- One of four that carry a 10-litre tank under a drone's body box; 800 a year.
- Datum: upper face of the box's floor plate, which is 1.21 mm thick. The tank's top lies 32.2 mm below this face, and the upper plate's underside 62.5 mm above it.
- The upper plate has a 4.5 mm hole in line, for an M4 screw that reaches 6.8 mm in.
- The tank is held by an M5 screw from below that reaches 11 mm in. It is undone with the box closed, so nobody can hold the hanger.
- The part goes in from above, before the upper plate. The hole in the floor may have any shape within 15 mm.
- Load: about 130 N downwards in a hard landing, and sway of the tank.

The M5 screw must turn without a spanner on the hanger, so the floor has to hold it. Below the floor the hanger is 13 mm round with two flats 11 mm apart, which fit a hole of the same form.

It drops in from above until a 16 mm collar, 2.5 mm thick, rests on the floor. The tank's weight therefore hangs on a solid shoulder and not on a thread in thin sheet. From the collar an 8 mm stem runs up to the other plate. With both plates holding it, the hanger stays upright when the tank sways.

Threads are blind: M5, 15 mm deep for the 11 mm screw, and M4, 12 mm deep for the 6.8 mm one. The stem keeps 2 mm of metal round its M4.

It is turned from 6061-T6 bar, 94.7 mm long, its flats are milled, and it is anodised.

The model, in FreeCAD:

```python
"""Hanger. Hangs through the floor by its collar, and is screwed to the deck, which is the upper plate.

z = 0 is its lower end, at the tank's top; the floor's upper face lies at z = HANGER_DROP, 32.21 mm.
"""

import FreeCAD as App
import Part
from FreeCAD import Vector

PITCH = {3: 0.5, 4: 0.7, 5: 0.8}
CORE = {3: 2.5, 4: 3.3, 5: 4.2}
LEAD_IN = 0.5
PLATE = 1.21
FLOOR_Z, BAY = 535, 62.5
BAY_Z = FLOOR_Z + PLATE
DECK_Z = BAY_Z + BAY
SPACER_THREAD = 12
TANK_Z = 504
HANGER_D, HANGER_FLATS, HANGER_COLLAR_D, HANGER_COLLAR, HANGER_STEM, HANGER_THREAD = 13, 11, 16, 2.5, 8, 15
HANGER_DROP, HANGER_LENGTH = BAY_Z - TANK_Z, DECK_Z - TANK_Z
Z = Vector(0, 0, 1)


def rod(at, direction, d, length):
    return Part.makeCylinder(d / 2, length, Vector(*at), direction)


def blind_thread(at, direction, m, depth):
    thread = rod(at, direction, m, depth)
    core = rod(at, direction, CORE[m], depth + 3 * PITCH[m])
    return thread.fuse(core)


hanger = rod((0, 0, 0), Z, HANGER_D, HANGER_DROP)
lower_edge = [e for e in hanger.Edges if abs(e.CenterOfMass.z) < 1e-6]
hanger = hanger.makeChamfer(LEAD_IN, lower_edge)

# Two flats key a hanger in the floor.
flats = Part.makeBox(HANGER_FLATS, 2 * HANGER_D, HANGER_DROP, Vector(-HANGER_FLATS / 2, -HANGER_D, 0))
hanger = hanger.common(flats)

collar = rod((0, 0, HANGER_DROP), Z, HANGER_COLLAR_D, HANGER_COLLAR)
stem = rod((0, 0, HANGER_DROP), Z, HANGER_STEM, BAY)
hanger = hanger.fuse([collar, stem]).removeSplitter()

hanger = hanger.cut(blind_thread((0, 0, 0), Z, 5, HANGER_THREAD))
hanger = hanger.cut(blind_thread((0, 0, HANGER_LENGTH), -Z, 4, SPACER_THREAD))

result = hanger
Part.show(result)
```
